This shield closes a servo motor's 130 mm rear bore and carries the rotor's rear 6205 bearing (52 by 15), which lies 3 to 18 mm behind the housing's end face and must slide under a 200 N wave spring. Four M6 tie screws pass it on a 152 mm circle at 45 degrees, each with a copper sealing ring, 10 mm across and 1 mm thick, under its head, as their holes open into the sealed room. The brake sits 23 mm behind the same face: four M5 screws on a 124 mm circle from 20 degrees, taking 31 Nm; four M6 screws at (±47, 66) and (±42, −61.5); two 3 mm pins at (±70.8, 0); and a cord seal inside the M6 screws but outside the tie screws. The brake's ring and magnet body share the shield's outline, and at the four corners, beyond x ±36 and y ±47, the ring reaches forward over the shield with lips 2.9 mm thick and 9.3 mm long, or 7 mm where y is within ±57. Brake leads come through near the top to a socket held by two M3 screws at (±12.5, 75.5), 7 mm behind the face; a 39 mm hub turns in the middle, and everything stays inside a 180 mm square centred on the axis, at IP65, for 2,500 a year.

So many bosses in a plate 23 mm deep suit die casting in A380. The wall steps: outside a drum of about 60 mm radius it lies at the front, inside the drum at the back, 3.5 mm thick in both places. The tie screws thus get seats 6 mm from the front, and the brake a full face at the back, with six ribs between bearing hub and drum.

A spigot, 129.94 by 8 mm with an O-ring groove, centres the shield. The bearing seat is bored in the same casting to 52.03, so that the ring slides, and its floor at 19.5 mm leaves 1.5 mm for the compressed spring. The 42 mm opening clears the hub.

The rear face is turned flat, as brake plate and seal both lie on it. A window 16 mm wide, from 46 to 70 mm above the axis, lets the leads through. Cores draft 1 to 2 degrees, and the holes for the brake's M5 and M6 screws are cored before drilling, which keeps thick places sound.

The part in build123d (millimetres):

```python
"""Rear shield."""

import math
from collections import namedtuple
from functools import cache
from build123d import *

Holes = namedtuple("Holes", "plane at d depth thread reamed", defaults=(0, 0))  # thread: its length; reamed: that length
TAP_DRILL = {3: 2.5, 4: 3.3, 5: 4.2, 6: 5, 8: 6.8, 10: 9, 12: 10.2}
POINT = 140  # angle of a carbide drill


def polar(r, angle):
    return r * math.cos(math.radians(angle)), r * math.sin(math.radians(angle))


def circle_of(r, count, start=0):
    return [polar(r, start + 360 * k / count) for k in range(count)]


def corners(x, y):
    return [(x, y), (-x, y), (-x, -y), (x, -y)]


def lean(height, angle):
    return abs(height) * math.tan(math.radians(angle))


def drill_size(holes):
    return TAP_DRILL[holes.d] if holes.thread else round(holes.d - (0.5 if holes.d > 8 else 0.2), 1) if holes.reamed else holes.d


def rear_face(z):
    return Plane.XY.offset(z)


REAR_AT = 421
RING_AT = 444
DIE_STOCK = 0.5
DIE_DRAFT = 1
CORE_DRAFT = 2
CORD_GROOVE = 2.65
CORD_DEPTH = 1.55
STATOR_D = 130
SPIGOT_L = 8
SPIGOT_PLAY = 0.06
BALL_D = 52
SPIGOT_R = (STATOR_D - SPIGOT_PLAY) / 2
TIES = circle_of(76, 4, 45)
REAR_OUTLINE = dict(flat=70, top=74.5, corner=93, bulge=78, block=(22, 86.5), ledge=(28, 78))
SEAL_PATH, SEAL_BEND, SEAL_SCREW_R, SEAL_LAND = dict(flat=65, top=69.5, corner=88, bulge=75.2, block=(19.2, 83.7)), 4, 5.2, 2.2
REAR_L = RING_AT - REAR_AT
REAR_PARTING = 10
WEB = 3.5
DRUM_R = 60
BALL_HUB_R = 31
CENTRE_R = 21
NOTCH_W, NOTCH_R, BLOCK_NOSE_R = 7, 88.5, 6
LIP_L, LIP_T, LIP_START, LIP_STEP, LIP_R, LIP_PLAY = 9.3, 2.9, (36, 47), (57, 7), 8, 0.3  # step: up to this y, the lip has that length
TIE_SEAT_Z, SPRING_FLOOR, BOSS_R = 6, 19.5, 5.5
REAR_NOSE = [(SPIGOT_R - 0.6, -SPIGOT_L), (SPIGOT_R, 0.8 - SPIGOT_L), (SPIGOT_R, 0)]
REAR_GROOVE, REAR_HUB_AT = -5.25, 2
REAR_BORE = [(BALL_D / 2 + 0.5, REAR_HUB_AT), (BALL_D / 2 + 0.015, REAR_HUB_AT + 0.8), (BALL_D / 2 + 0.015, SPRING_FLOOR), (CENTRE_R, SPRING_FLOOR), (CENTRE_R, REAR_L + 1)]
BRAKE_SCREWS = [(47, 66), (-47, 66), (-42, -61.5), (42, -61.5)]
SLEEVES = circle_of(62, 4, 20)
REAR_TIE_HOLES = Holes(rear_face(TIE_SEAT_Z), TIES, 6.6, TIE_SEAT_Z + 1)
REAR_BRAKE_THREADS = Holes(rear_face(REAR_L), BRAKE_SCREWS, 6, 18, 15.5)
REAR_SLEEVE_THREADS = Holes(rear_face(REAR_L), SLEEVES, 5, 12, 10)
LEAD_WINDOW = (16, 46, 70, 6)  # width, from y, to y, floor z
DOWELS = circle_of(70.8, 2)
DOWEL_D = 3
DOWEL_BOSS_R = 3.9
REAR_DOWEL_HOLES = Holes(rear_face(REAR_L), DOWELS, DOWEL_D, 4)
CHANNEL_CORES, CORNER_CORES = ([(-x, y), (x, y)] for x, y in ((23.7, 76.6), (53.8, 70)))  # blind, in the thick places
JACK_Y = 75.5
JACK_SEAT = 7
JACK_THREADS = Holes(rear_face(JACK_SEAT), [(way * 12.5, JACK_Y) for way in (-1, 1)], 3, 5.6, 4.8)


def outline(points, plane=Plane.XY):
    clockwise = sum(a[0] * b[1] - a[1] * b[0] for a, b in zip(points, points[1:] + points[:1])) < 0
    with BuildSketch(plane) as sketch:
        Polygon(*[p[:2] for p in points][::-1 if clockwise else 1], align=None)
        for x, y, radius in (p for p in points if len(p) > 2):
            fillet(sketch.vertices().sort_by_distance((x, y, 0))[0], radius)
    return sketch.sketch


def turn(points, mode=Mode.ADD):
    revolve(outline(points, Plane.XZ), Axis.Z, mode=mode)


def to_radius(points, r):
    """Closes a turned outline against the radius r."""
    return [(r, points[0][1]), *points, (r, points[-1][1])]


def ring(r0, r1, z0, z1, mode=Mode.ADD):
    turn([(r0, z0), (r1, z0), (r1, z1), (r0, z1)], mode)


def face_off(points, beyond):
    """Turns a spigot and the face round it, and clears all that lies beyond them toward z = beyond."""
    turn([(0, beyond), (0, points[0][1]), *points, (120, points[-1][1]), (120, beyond)], Mode.SUBTRACT)


def drill(holes, flat=False):
    """Drilled, tapped or reamed holes; a thread stands at its major diameter."""
    r = drill_size(holes) / 2
    full = holes.thread or holes.reamed
    shape = [(0, 1), (holes.d / 2, 1), *([(holes.d / 2, -full), (r, -full)] if full else []), (r, -holes.depth), (0, -holes.depth - (0 if flat else r / math.tan(math.radians(POINT / 2))))]
    tool = Solid.revolve(outline(shape, Plane.XZ).face(), 360, Axis.Z)
    add([tool.moved(holes.plane.location * Pos(x, y)) for x, y in holes.at], mode=Mode.SUBTRACT)


def drafted(sketch, z0, z1, angle):
    """The sketch, lying at z0, drawn to z1; it narrows on the way by the angle."""
    solid = Solid.extrude_taper(sketch.face(), (0, 0, abs(z1 - z0)), angle)
    return (solid if z1 > z0 else solid.mirror(Plane.XY)).translate((0, 0, z0))


def post(at, r, z0, z1, angle):
    """A round boss of radius r at z0 that narrows toward z1."""
    return Solid.make_cone(r, r - lean(z1 - z0, angle), abs(z1 - z0), Plane((*at, z0), z_dir=(0, 0, z1 - z0)))


def oblong(x0, x1, y0, y1, r=0):
    return outline([(x, y, r) if r else (x, y) for x, y in ((x0, y0), (x1, y0), (x1, y1), (x0, y1))])


def rear_square(sizes, inset=0.0):
    with BuildSketch() as sketch:
        add(oblong(inset - sizes["flat"], sizes["flat"] - inset, inset - sizes["flat"], sizes["top"] - inset))
        Circle(sizes["corner"] - inset, mode=Mode.INTERSECT)
    return sketch.sketch


def rear_prism(z0, z1, angle, sloped=True):
    """The outline that rear shield, brake ring and magnet body share. The sides of the cable channel on top are sloped, or else stepped and rounded in front."""
    (half, top), (wide, ledge) = REAR_OUTLINE["block"], REAR_OUTLINE["ledge"]
    with BuildPart() as part:
        if sloped:
            add(drafted(outline([(-wide, 50), (wide, 50), (wide, ledge, 1), (half - 1, top, 2), (1 - half, top, 2), (-wide, ledge, 1)]), z0, z1, angle))
        else:
            add(drafted(oblong(-half, half, 50, top, 2), z0, z1, angle))
            extrude(Plane.XZ * oblong(-half - 0.1, half + 0.1, -DIE_STOCK, 2 * REAR_L, BLOCK_NOSE_R), 100, both=True, mode=Mode.INTERSECT)
            add(drafted(oblong(-wide, wide, 50, ledge + 0.2, 2), z0, z1, angle))
        add([drafted(rear_square(REAR_OUTLINE), z0, z1, angle), post((0, 0), REAR_OUTLINE["bulge"], z0, z1, angle)])
    return part.part


@cache
def seal_path(grow=0.0):
    """What the cord's middle line encloses, grown or shrunk."""
    half, top = SEAL_PATH["block"]
    with BuildSketch() as sketch:
        add([rear_square(SEAL_PATH), oblong(-half, half, 50, top)])
        Circle(SEAL_PATH["bulge"])
        for x, y in BRAKE_SCREWS:
            SlotCenterPoint((1.2 * x, 1.2 * y), (x, y), 2 * SEAL_SCREW_R, mode=Mode.SUBTRACT)
        for amount in (-SEAL_BEND, 2 * SEAL_BEND, -SEAL_BEND, *[grow] * (grow != 0)):
            offset(amount=amount)
    return sketch.sketch


def lip_section(sx, sy, play=0.0):
    """One corner's lip at its root; it runs on past the outside."""
    x, y = LIP_START
    with BuildSketch() as inside:
        add(rear_square(REAR_OUTLINE, LIP_T + play))
        fillet(inside.vertices(), LIP_R - play)
    with BuildSketch() as sketch:
        add(oblong(sx * (x - play), sx * 78, sy * (y - play), sy * 82))
        add(inside.sketch, mode=Mode.SUBTRACT)
    return sketch.sketch


def corner_lips(top, play):
    """The four stepped corners in which the brake ring overlaps the rear shield, from z = top toward the front."""
    y, length = LIP_STEP
    with BuildPart() as part:
        add([drafted(lip_section(sx, sy, play), top + 1, top - LIP_L - play, CORE_DRAFT) for sx, sy in corners(1, 1)])
        add(drafted(oblong(-100, 100, play - y, y - play), top - LIP_L - 1, top - length - play, CORE_DRAFT), mode=Mode.SUBTRACT)
    return part.part


@cache
def rear_shield_casting():
    front, rear, floor = -SPIGOT_L - DIE_STOCK, REAR_L + DIE_STOCK, REAR_L - WEB
    with BuildPart() as front_room:
        add(post((0, 0), DRUM_R + 0.7, front, floor, CORE_DRAFT))
        add(post((0, 0), BALL_HUB_R + 0.6, floor, REAR_HUB_AT - DIE_STOCK, CORE_DRAFT), mode=Mode.SUBTRACT)
        add([post(at, BOSS_R - 0.7, floor, 7, CORE_DRAFT) for at in SLEEVES], mode=Mode.SUBTRACT)
        for angle in (0, 60, 120):
            add(drafted(oblong(-70, 70, -1.6, 1.6), floor, 9, CORE_DRAFT).rotate(Axis.Z, angle), mode=Mode.SUBTRACT)
        add(post((0, 0), BALL_D / 2 - 0.3, front, SPRING_FLOOR - DIE_STOCK, 1))
    with BuildPart() as rear_room:
        add(drafted(seal_path(-SEAL_LAND), rear, WEB, CORE_DRAFT))
        add(post((0, 0), DRUM_R + WEB + 0.8, WEB, rear, CORE_DRAFT), mode=Mode.SUBTRACT)
        for x, y in DOWELS + BRAKE_SCREWS[2:]:
            add(drafted(oblong(DRUM_R, 76, -DOWEL_BOSS_R, DOWEL_BOSS_R), WEB, rear, CORE_DRAFT).rotate(Axis.Z, math.degrees(math.atan2(y, x))), mode=Mode.SUBTRACT)
        add([drafted(oblong(0.7 * x, 2 * x, y - 3.7, y + 12, 2), WEB, JACK_SEAT, CORE_DRAFT) for x, y in JACK_THREADS.at], mode=Mode.SUBTRACT)
        add([post(at, BOSS_R - 0.3, WEB, rear, 1.5) for at in SLEEVES], mode=Mode.SUBTRACT)
        add([post(at, 2, rear, 9, 1.5) for at in SLEEVES])
        add([post(at, 6.5, WEB, TIE_SEAT_Z, CORE_DRAFT) for at in TIES], mode=Mode.SUBTRACT)
        add([post(at, 2.4, rear, WEB + 1, 1.5) for at in BRAKE_SCREWS])
    with BuildPart() as part:
        add([rear_prism(REAR_PARTING, z, DIE_DRAFT, sloped=False) for z in (rear, -DIE_STOCK)])
        add(post((0, 0), SPIGOT_R + DIE_STOCK + 0.2, 0, front, DIE_DRAFT))
        add([front_room.part, rear_room.part, corner_lips(REAR_L, LIP_PLAY)], mode=Mode.SUBTRACT)
        add([post(at, 2.2, -DIE_STOCK, REAR_PARTING - 1, CORE_DRAFT) for at in CORNER_CORES], mode=Mode.SUBTRACT)
        notch = drafted(oblong(NOTCH_R, 100, -NOTCH_W / 2, NOTCH_W / 2, 1), -1, REAR_PARTING, CORE_DRAFT)
        add([notch.rotate(Axis.Z, 45 + 90 * k) for k in range(4)], mode=Mode.SUBTRACT)
    return part.part


width, y0, y1, floor = LEAD_WINDOW
with BuildPart() as part:
    add(rear_shield_casting())
    face_off(REAR_NOSE, -20)
    ring(0, 120, REAR_L, REAR_L + 5, Mode.SUBTRACT)
    ring(0, BALL_HUB_R + 1, 0, REAR_HUB_AT, Mode.SUBTRACT)
    turn(to_radius(REAR_BORE, 0), Mode.SUBTRACT)
    ring(STATOR_D / 2 - CORD_DEPTH, 70, REAR_GROOVE, REAR_GROOVE + CORD_GROOVE, Mode.SUBTRACT)
    extrude(rear_face(floor) * oblong(-width / 2, width / 2, y0, y1, 5), REAR_L, mode=Mode.SUBTRACT)
    for holes in (REAR_TIE_HOLES, REAR_BRAKE_THREADS, REAR_SLEEVE_THREADS, REAR_DOWEL_HOLES, JACK_THREADS):
        drill(holes)

result = part.part
```
